- Carries about half the weight of a centrifuge's lid, so that it feels light and a small friction brake can hold it.
- The lid's weight turns it shut with about 610 N mm when closed.
- Wanted: 250 to 350 N mm of lift with the lid shut, and at least 180 N mm still there at 90° open.
- Sits on the hinge pin, 4 mm thick, between two steel eyes with 71.6 mm of room.
- With the lid shut, the fixed deck lies 3.75 mm below the pin's axis and the lid's underside 3.75 mm above it. Both run forward from the pin and are plastic.
- Spills and ethanol can reach it.
- One per machine, 4,000 machines a year.

A lift that fades little over 90° needs a soft spring wound up a long way, and the long pin has room for one. Stainless 301 wire, 1.5 mm thick, makes 38.5 coils at a mean diameter of 6 mm when fitted with the lid shut.

- Rate: 193,000 × 1.5⁴ / (64 × 6 × 38.5) = 66 N mm per radian. Wound up by 270° it gives 311 N mm shut, and 208 N mm at 90° open.
- The wire sees about 1,150 MPa with the coil's curvature counted, which calls for hard-drawn spring wire.
- The outside diameter of 7.5 mm just fills the space between deck and lid. The inside leaves 0.25 mm round the pin.
- A pitch of 1.8 mm keeps the coils 0.3 mm apart, so they don't rub. The body is 70.8 mm long.
- Straight legs of 16 mm spread the load: about 19 N at each tip.
- The model shows the spring fitted and wound up. It must be made with 270° less: 37.75 coils at a mean diameter of 6.12 mm, with the legs 270° apart. Made as drawn, it would lift nothing with the lid shut.

The model, in build123d:

```python
"""Lid spring, drawn as fitted with the lid shut, wound up by 270 degrees. The pin's axis is z; forward is +y and down is +x."""

from build123d import *

WIRE, COIL_D, COILS, COIL_PITCH, LEG = 1.5, 6, 38.5, 1.8, 16  # coil wide enough for its wire
COIL_END = COILS * COIL_PITCH / 2

with BuildPart() as part:
    with BuildLine():
        coil = Helix(COIL_PITCH, 2 * COIL_END, COIL_D / 2, (0, 0, -COIL_END), lefthand=True)
    with BuildSketch(Plane(coil @ 0, z_dir=coil % 0)):
        Circle(WIRE / 2)
    sweep(is_frenet=True)
    extrude(faces().filter_by(GeomType.PLANE), amount=LEG, dir=(0, 1, 0))

result = part.part
```
